A small hub is wanted between a gearhead's shaft and the wave generator of a strain-wave gear, in a rover's joints.

Take the collar on the gearhead shaft as zero and measure away from the gearhead. The shaft is 6 mm thick with a flat 2.5 mm from its axis, and ends at 10 mm. Its end has an M3 thread for a screw with a 9 mm washer, which should draw the hub against the 8 mm collar. The wave generator's plate lies between 8 and 10.5 mm. It has a 10 mm bore and two 3.4 mm holes on a 16 mm circle, at right angles to the flat's direction.

The hub turns at up to 210 rpm and passes up to 1.6 N m, in both directions. It runs inside a 42 mm bore, in clean grease, and the gearhead's face is 1 mm behind the collar. Yearly need: 24.

The screw in the shaft's end can only clamp if the hub is longer than the shaft. I make it 10.5 mm against 10, so the washer bears on the hub.

It is turned from 303, which cuts cleanly and whose small threads bear the push of a set screw better than aluminium's would. The 6 mm bore runs right through. A spigot of 9.96 mm, 2.5 mm long, centres the wave generator's plate and ends flush with it.

Behind it stands a flange 22 mm across and 8 mm thick. Two M3 threads go through it on the 16 mm circle; at 1.6 N m each screw sees 1.6 / 0.016 = 100 N. Halfway along the flange a radial M3 thread reaches the bore, for a set screw on the shaft's flat, which fixes the hub in turning. The end screw fixes it lengthwise. The flange keeps 10 mm from the surrounding bore.

CAD program (OpenSCAD, mm):

```openscad
// Coupling. The shaft's collar lies at z = 24 and the gearhead above it: a distance d from the collar is z = 24 - d.

$fn = 96;
eps = 0.01;

SLIP = 0.04;
SHAFT_D = 6;
WAVE_PCD = 16;
WAVE_ANGLES = [90, 270];
COUPLING_D = 22;
COUPLING_Z = 16;
COUPLING_H = 8;
WAVE_BORE = 10;
WAVE_Z = 13.5;
CHAMFER = 0.3;
HOLE_D = 3;

module half_section() {
    bore_r = SHAFT_D / 2;
    wave_r = (WAVE_BORE - SLIP) / 2;
    r = COUPLING_D / 2;
    top = COUPLING_Z + COUPLING_H;

    polygon([
        [bore_r, WAVE_Z],
        [wave_r - CHAMFER, WAVE_Z],
        [wave_r, WAVE_Z + CHAMFER],
        [wave_r, COUPLING_Z],
        [r - CHAMFER, COUPLING_Z],
        [r, COUPLING_Z + CHAMFER],
        [r, top - CHAMFER],
        [r - CHAMFER, top],
        [bore_r + CHAMFER, top],
        [bore_r, top - CHAMFER]
    ]);
}

module coupling() {
    difference() {
        rotate_extrude() half_section();

        for (a = WAVE_ANGLES)
            rotate([0, 0, a])
                translate([WAVE_PCD / 2, 0, COUPLING_Z - eps])
                    cylinder(d = HOLE_D, h = COUPLING_H + 2 * eps);

        translate([0, 0, COUPLING_Z + COUPLING_H / 2])
            rotate([0, 90, 0])
                cylinder(d = HOLE_D, h = COUPLING_D / 2 + eps);
    }
}

coupling();
```
